Design the nut that couples a guide tube to a radiography camera. A gloved hand does it up and undoes it on every job.

- Camera side: a stainless port, M24 x 1.5, standing 22 mm out from its seat. The nut should stay clear of the case.
- Tube side: a 12 mm tube with a ferrule soldered on its end, 21 mm across and 9 mm long. The nut must pull the ferrule flat against the port's end.
- The nut slides on the tube behind the ferrule.
- A knock on the guide bends the joint with 25 N m.
- Grit and damp must not make it seize on the stainless thread. 20 a year.

Brass runs on stainless without galling, cuts cleanly, and is chromed outside.

The length adds up from the neighbours. A 6 mm lip sits behind the 9 mm ferrule, and the skirt then reaches to 2 mm from the port's seat: 35 mm in all, with 20 mm of thread engaged. The thread is cut 23 mm deep, past the port's end, so the nut clamps the ferrule before it runs out of thread. Beyond it the 22.5 mm bore clears the ferrule.

Tilting about the ferrule's edge, 25 N m pulls with about 2.4 kN. The lip's root, 21 mm across and 6 mm thick, has 396 mm² and sees 6 MPa. Its 12.5 mm hole slides on the tube.

Outside it is 31 mm across, knurled for a glove up to a groove at 27 mm.

The part in CadQuery (millimetres):

```python
"""Coupling nut. z = 0 is its open end, 2 mm out from the port's seat, and z points along the tube; thread and knurl are drawn smooth."""

import cadquery as cq

PORT_THREAD = 24
PORT_PITCH = 1.5
NUT_THREAD_L = 23
NUT_D, NUT_L, NUT_LIP, NUT_KNURL, NUT_BORE = 31, 35, 6, 27, 12.5

r, core, depth = NUT_D / 2, (PORT_THREAD - PORT_PITCH) / 2, NUT_L - NUT_LIP
nut = (
    cq.Workplane("XZ")
    .polyline([(PORT_THREAD / 2, 0), (r - 0.5, 0), (r, 0.5), (r, NUT_KNURL), (r - 1, NUT_KNURL), (r - 1, NUT_KNURL + 1), (r, NUT_KNURL + 1), (r, NUT_L - 1), (r - 1, NUT_L),
               (NUT_BORE / 2, NUT_L), (NUT_BORE / 2, depth), (core, depth), (core, NUT_THREAD_L), (PORT_THREAD / 2, NUT_THREAD_L)])
    .close()
    .revolve(360, (0, 0, 0), (0, 1, 0))
)

result = nut
```
